Needed: 100,000 a year of the moving, cutting lever for one-hand pruning shears used outdoors on live wood. Measure from the pivot axis on the shear face: x toward the grips, y toward this lever's grip, z away from the opposing hook.

- Turns on a 7.94 mm shank; the bolt's 13 mm hexagon head bears at z = 4.5.
- Must pass the hook's edge by 1 mm or more. When shut, that edge runs through (-33, 9.5), (-50, 5.8), (-60, -1.1) and (-65, -5.6).
- Stops 1.5° past shut against a face at y = -11, 14 mm from the pivot, with 2.06 kN.
- Opens 30°, until a flat boss meets it at x = 6.4, y about 12.
- Spring, 8.1 mm inside and 10.5 outside: axis x = 28, end at y = 15.3.
- Latch: 4 mm rivet at (40.5, 6), with 2.8 mm to grip.
- Grip, 13.5 x 16.2 mm outside: from (47, 14.7), 5° outward, 74.5 mm straight, then bent 38° inward. It takes 300 N at x = 96.

The edge needs hardness and the grip end needs strength, and one through-hardened C45 forging gives both at 52 HRC. It is forged with 6° of draft, milled, drilled, hardened, ground, sharpened and plated.

The edge is an arc of R44.6 about (-30.5, -32). Its top at y = 12.6 passes the hook's edge by 3.1 mm, and it still passes by more than 1 mm at x = -65. The 22° bevel is on the outer face only, so the shear face stays flat against the hook. It runs out at the heel, 7.3 mm from the pivot axis. That is clear of the flats of the bolt's head; its corners, at 7.5 mm, can overhang the run-out by 0.25 mm but touch nothing there. The blade thins by 3.2° toward the tip, which eases it through the wood.

The 8 mm hole leaves 0.06 mm of running play. The heel is milled at 1.5°, so that it lands flat on the closing stop. The front of the step at x = 6.4 meets the opening stop.

A 7.8 mm peg on an 11 mm seat centres the spring, and a 2.8 mm lug with a 4.2 mm hole takes the rivet. The 7.8 x 10.5 mm tang sees about 235 MPa.

CAD program (FreeCAD, mm):

```python
"""Blade lever."""

import math
import FreeCAD as App
import Part
from FreeCAD import Vector

PLATE, DRAFT = 4.5, 6
STOCK, GRIND_STOCK = 1, 0.15  # what the dies and then the mill leave on the flat faces
STEP_X, STEP_Y, STEP_HIGH, RAMP = 6.4, 11, 2.5, 30  # the step from the shear face up to the full shoulder
CREASE_TURN, CREASE_AT, CREASE_R = 32, 17, 4  # where the outer face runs out into the shoulder
LAND = [((-72, 20), (-22, STEP_Y)), ((-72, STEP_X), (STEP_Y - 1, 16))]  # x and y bounds of the shear face
FACE = ((-72, 25), (-45, CREASE_AT))  # and of the outer face, turned with the crease
TANG_X, TANG_Y, TANG_SPLAY, TANG_STRAIGHT = 47, 14.7, 5, 74.5
TANG_BEND_R, TANG_BEND, TANG_TAIL = 9, 38, 5.5
TANG_SECTION = (7.8, 10.5, 0.62, 0.62)
SHOULDER = [(7, 3, 50, 9, 7, 0.8, 0.9), (11.2, 8, 54, 13.6, 10, 0.85, 0.9), (15.1, 14.1, 60, 11.4, 11.5, 0.85, 1),
            (18, 19.8, 52, 9, 12, 0.8, 1), (22.7, 23.4, 18, 8.5, 12, 0.8, 1), (29, 23.4, -15, 8.5, 12, 0.8, 1),
            (34.8, 20.2, -35, 8.3, 12, 0.8, 1), (40.5, 16.4, -26, 8.2, 11.5, 0.8, 0.95), (43.8, 15.1, -12, 8.1, 11, 0.72, 0.8),
            (TANG_X, TANG_Y, TANG_SPLAY, *TANG_SECTION)]
SPRING_X, SEAT_Y = 28, 15.3
SEAT_D, SEAT_DEEP, SEAT_FALL = 11, 6, 0.3  # a round seat under the whole end coil, falling outward for draft
PEG_D, PEG_TIP_D, PEG_L = 7.8, 5, 5  # its root centres the end coil
WEB_Y, WEB_ROOT, WEB_W, WEB_T = 16.2, 22, 19, 4.4  # fills the shoulder's bow on both sides of the seat
EDGE_AT, EDGE_R, BEVEL = (-30.5, -32), 44.6, 22  # the cutting edge is an arc
EDGE_STOCK, BEVEL_STOCK, BEVEL_FROM, BEVEL_ARC, RUN_OUT_R = 0.8, 1.6, 73, 82, 3
BLADE = [(-67.5, -5.7, 1.3, EDGE_R + EDGE_STOCK), (-11.9, 9.4, 10), (4, 9.3, 5), (11, 14.5, 2), (19.5, 11, 2), (16.5, -11.3, 1.2),
         (12.8, -11.4, 2), (9, -9.3, 5), (-3, -9, 12), (-16, -11.8, 20), (-50, -3, 60)]
STOP_X = (9, 19)  # the closing stop, milled on the blade's heel
BLADE_ROUND = 0.8
BLADE_TAPER = ((-19, 0), 180, 3.2)
BORE_D = 8
BORE_CHAMFER = 0.3
RIVET_X, RIVET_Y, LUG_W, LUG_T, LUG_ROOT = 40.5, 6, 8, 2.8, 17.5
RIVET_HOLE = 4.2
LEAD_L = 10
SQUEEZE = 1.5

ORIGIN, Y_AXIS, Z_AXIS = Vector(0, 0, 0), Vector(0, 1, 0), Vector(0, 0, 1)


def arc(a, b, centre):
    """The shorter arc from a to b about a centre."""
    out = (a + b - centre * 2).normalize()
    return Part.Arc(a, centre + out * (a - centre).Length, b).toShape()


def rounding(corner, radius, sides):
    """Where a rounding leaves the first side of a corner and meets the second, and its centre."""
    normals = [(corner - centre) * (1 / bow) if bow else left for left, centre, bow in sides]
    turn = math.copysign(radius, normals[0].cross(normals[1]).z)
    bowed = [side for side in sides if side[2]]
    if bowed:  # between a line and an arc
        _, centre, bow = bowed[0]
        left = [side[0] for side in sides if not side[2]][0]
        along = Vector(left.y, -left.x, 0)
        start = corner + left * turn
        offset = start - centre
        half = math.sqrt((bow + turn) ** 2 - offset.dot(left) ** 2)
        shift = offset.dot(along)
        middle = start + along * min(half - shift, -half - shift, key=abs)
    else:
        middle = corner + (normals[0] + normals[1]) * (turn / (1 + normals[0].dot(normals[1])))
    touches = [
        centre + (middle - centre).normalize() * abs(bow) if bow else middle - left * turn
        for left, centre, bow in sides
    ]
    return touches[0], touches[1], middle


def outline(rows):
    """A wire from rows of corners, each rounded by its own radius."""
    corners = [Vector(row[0], row[1], 0) for row in rows]
    sides = []  # normal to the left, centre and radius; an arc with a positive radius bows to the left
    for row, a, b in zip(rows, corners, corners[1:] + corners[:1]):
        along = (b - a).normalize()
        left = Vector(-along.y, along.x, 0)
        bow = row[3] if len(row) > 3 else 0
        centre = None
        if bow:
            rise = math.sqrt(bow ** 2 - ((b - a).Length / 2) ** 2)
            centre = (a + b) * 0.5 - left * math.copysign(rise, bow)
        sides.append((left, centre, bow))
    rounds = []
    for i, row in enumerate(rows):
        if len(row) > 2 and row[2]:
            rounds.append(rounding(corners[i], row[2], (sides[i - 1], sides[i])))
        else:
            rounds.append((corners[i], corners[i], None))
    edges = []
    for (_, centre, bow), here, after in zip(sides, rounds, rounds[1:] + rounds[:1]):
        a, b = here[1], after[0]
        edges.append(arc(a, b, centre) if bow else Part.makeLine(a, b))
        if after[2] is not None:
            edges.append(arc(*after))
    return Part.Wire(edges)


def on(plane, wire):
    """The wire drawn on a plane, ready to extrude, revolve or loft."""
    drawn = wire.copy()
    drawn.Placement = plane
    return drawn


def drafted(rows, height):
    """A smooth outline raised from the parting, or sunk if the height is negative, with draft on its walls."""
    plan = outline(rows)
    floor = Part.Face(plan)
    up = Vector(0, 0, height)
    walls = []
    for edge in plan.Edges:
        first, last = edge.FirstParameter, edge.LastParameter
        a, middle, b = [edge.valueAt(t) for t in (first, (first + last) / 2, last)]
        straight = not isinstance(edge.Curve, Part.Circle)
        normal = (b - a).cross(Z_AXIS) if straight else middle - edge.Curve.Center
        normal.normalize()
        inset = abs(height) * math.tan(math.radians(DRAFT))
        if floor.distToShape(Part.Vertex(middle + normal * 0.01))[0] > 0.001:
            inset = -inset
        if straight:  # a leaning plane
            lean = normal * inset + up
            walls.append(Part.Face(Part.makePolygon([a, b, b + lean, a + lean, a])))
        else:  # a cone about the centre of the arc
            centre = edge.Curve.Center
            lean = (a - centre).normalize() * inset + up
            axis = (a - centre).cross(middle - centre).normalize()
            angle = math.degrees(edge.Length / edge.Curve.Radius)
            walls.append(Part.makeLine(a, a + lean).revolve(centre, axis, angle))
    caps = []
    for z in (0, height):
        rim = [edge for wall in walls for edge in wall.Edges if abs(edge.CenterOfMass.z - z) < 1e-5]
        caps.append(Part.Face(Part.Wire(rim)))
    return Part.Solid(Part.Shell(walls + caps))


def block(x, y, z):
    """A box between three pairs of bounds."""
    return Part.makeBox(x[1] - x[0], y[1] - y[0], z[1] - z[0], Vector(x[0], y[0], z[0]))


def across(x, y, heading):
    """The upright plane square to a heading; its x points to the left."""
    upright = App.Rotation(Vector(1, 1, 1), 120)  # x to y, y to z, z to x
    return App.Placement(Vector(x, y, 0), App.Rotation(Z_AXIS, heading) * upright)


def flank(a, b, full):
    """The poles of one side of a section, from x = a on the parting to the middle."""
    lean = math.copysign(full * b * math.tan(math.radians(DRAFT)), a)
    return [(a, 0), (a - lean, full * b), (full * (a - lean), b), (0, b)]


def section(width, height, outside, inside):
    """A rounded section that leans in by the draft on both sides of the parting."""
    outer, inner = flank(width / 2, height / 2, outside), flank(-width / 2, height / 2, inside)
    knots = [0, outer[2][0], outer[2][0] - inner[2][0]]
    edges = []
    for side in (1, -1):  # one smooth edge above the parting and one below
        poles = [Vector(x, side * y, 0) for x, y in outer[:3] + inner[2::-1]]
        curve = Part.BSplineCurve()
        curve.buildFromPolesMultsKnots(poles, [4, 2, 4], knots, False, 3)
        edges.append(curve.toShape())
    return Part.Wire(edges)


def handle():
    """Along x: the tang with its bent, round end."""
    width, height, outside, _ = TANG_SECTION
    shape = section(*TANG_SECTION)
    flanks = []
    for side in (1, -1):
        curve = Part.BezierCurve()
        curve.setPoles([Vector(x, side * y, 0) for x, y in flank(width / 2, height / 2, outside)])
        flanks.append(curve.toShape())
    upper, lower = flanks
    middle = Part.makeLine(Vector(0, height / 2, 0), Vector(0, -height / 2, 0))
    half = Part.Wire([upper, middle, lower])
    bend = math.radians(TANG_BEND)
    knee = across(TANG_STRAIGHT, 0, 0)
    tail = across(TANG_STRAIGHT + TANG_BEND_R * math.sin(bend), TANG_BEND_R * (math.cos(bend) - 1), -TANG_BEND)
    tail_run = tail.Rotation.multVec(Vector(0, 0, TANG_TAIL))
    end = App.Placement(tail.Base + tail_run, tail.Rotation)
    planes = [across(0, 0, 0), across(LEAD_L, 0, 0), knee]
    straight = Part.makeLoft([on(plane, shape) for plane in planes], True, True)
    down = Vector(0, 0, -1)
    return (
        straight
        .fuse(Part.Face(on(knee, shape)).revolve(Vector(TANG_STRAIGHT, -TANG_BEND_R, 0), down, TANG_BEND))
        .fuse(Part.Face(on(tail, shape)).extrude(tail_run))
        .fuse(Part.Face(on(end, half)).revolve(end.Base, down, 180))
    )


def prism(profile, x):
    """An outline of y, z, drawn out between two values of x."""
    return Part.Face(on(across(x[0], 0, 0), outline(profile))).extrude(Vector(x[1] - x[0], 0, 0))


def lug(x, tip, root, width, corner, thickness):
    """A drafted pad that stands in from the shoulder, from y = root to y = tip."""
    left, right = x - width / 2, x + width / 2
    plan = [(left, tip, corner), (right, tip, corner), (right, root, corner), (left, root, corner)]
    pad = drafted(plan, thickness / 2).fuse(drafted(plan, -thickness / 2))
    rims = [edge for edge in pad.Edges if abs(edge.CenterOfMass.z) > thickness / 2 - 1e-3]
    return pad.makeFillet(0.8, rims)


def shank():
    """Shoulder, spring seat, peg and tang as forged, the same on both levers."""
    ramp = [(STEP_Y + (deep - STEP_HIGH) / math.tan(math.radians(RAMP)), -deep) for deep in (STOCK, 7)]
    seat = Part.Face(outline([(0, -SEAT_DEEP), (SEAT_D / 2, -SEAT_DEEP), (SEAT_D / 2, -SEAT_FALL, 0.5), (PEG_D / 2, 0),
                              (PEG_TIP_D / 2, PEG_L, 2.2), (0, PEG_L)])).revolve(ORIGIN, Y_AXIS, 360)
    sections = [on(across(x, y, heading), section(*sizes)) for x, y, heading, *sizes in SHOULDER]
    shoulder = Part.makeLoft(sections, True, False, False, 8)
    return (
        shoulder
        .cut(prism([(-5, -STOCK), *ramp, (-5, -7)], (0, SPRING_X)))  # down to the shear face
        .fuse(handle().rotated(ORIGIN, Z_AXIS, TANG_SPLAY).translated(Vector(TANG_X, TANG_Y, 0)))
        .fuse(lug(SPRING_X, WEB_Y, WEB_ROOT, WEB_W, 2.5, WEB_T))
        .fuse(seat.rotated(ORIGIN, Z_AXIS, 180).translated(Vector(SPRING_X, SEAT_Y, 0)))
    )


def jaw(rows, taper, edge_round):
    """Jaw and pivot plate as forged, with stock on both faces."""
    point, heading, fall = taper
    above = (
        block((-100, 100), (-100, 100), (0, 20))
        .rotated(ORIGIN, Y_AXIS, fall)
        .rotated(ORIGIN, Z_AXIS, heading)
        .translated(Vector(point[0], point[1], PLATE))
    )
    upper = drafted(rows, PLATE + STOCK).cut(above)
    rim = []
    for edge in upper.Edges:
        a, b = edge.Vertexes[0], edge.Vertexes[-1]
        if min(a.Z, b.Z) > 1e-3 and abs(a.X - b.X) > 1e-5:  # the rim, without the crease between flat and slope
            rim.append(edge)
    return upper.makeFillet(edge_round, rim).fuse(drafted(rows, -STOCK))


def bevel(lift):
    """The room over the blade's conical bevel, which runs out at the heel."""
    low, high = [(EDGE_R - inward, lift + inward * math.tan(math.radians(BEVEL))) for inward in (1 - RUN_OUT_R, 15)]
    plane = across(*EDGE_AT, BEVEL_FROM - 90)
    profile = Part.Face(on(plane, outline([low, high, (low[0], high[1])])))
    run_out = plane.multVec(Vector(EDGE_R + RUN_OUT_R, 0, 0))
    return profile.revolve(plane.Base, Z_AXIS, BEVEL_ARC).fuse(profile.revolve(run_out, Z_AXIS, 90))


def outer_face():
    """What is milled and ground off the outer face, up to the crease."""
    span, (near, far) = FACE
    milled = PLATE + GRIND_STOCK
    top = milled + CREASE_R
    outer = prism([(near, PLATE), (far, PLATE), (far, milled, 0, -CREASE_R), (far + CREASE_R, top), (near, top)], span)
    return outer.rotated(ORIGIN, Z_AXIS, -CREASE_TURN)


blade_forging = (
    jaw(BLADE, BLADE_TAPER, BLADE_ROUND)
    .cut(bevel(BEVEL_STOCK))
    .fuse(shank())
    .fuse(lug(RIVET_X, RIVET_Y - LUG_W / 2, LUG_ROOT, LUG_W, 3.9, LUG_T))
)

stop = block(STOP_X, (-STEP_Y - 2, -STEP_Y), (0, PLATE)).rotated(ORIGIN, Z_AXIS, SQUEEZE)

bore = Part.makeCylinder(BORE_D / 2, 3 * PLATE, Vector(0, 0, -PLATE))
countersink_r = BORE_D / 2 + BORE_CHAMFER
countersink = Part.makeCone(countersink_r, 0, countersink_r, Vector(0, 0, PLATE), Vector(0, 0, -1))
rivet_hole = Part.makeCylinder(RIVET_HOLE / 2, 3 * PLATE, Vector(RIVET_X, RIVET_Y, -PLATE))

result = (
    blade_forging
    .cut(block(*LAND[0], (-3, 0)))
    .cut(block(*LAND[1], (-3, 0)))
    .cut(outer_face())
    .cut(bevel(0))
    .cut(stop)  # lands flat on the hook's step
    .cut(bore)
    .cut(countersink)
    .cut(rivet_hole)
    .removeSplitter()
)
Part.show(result)
```
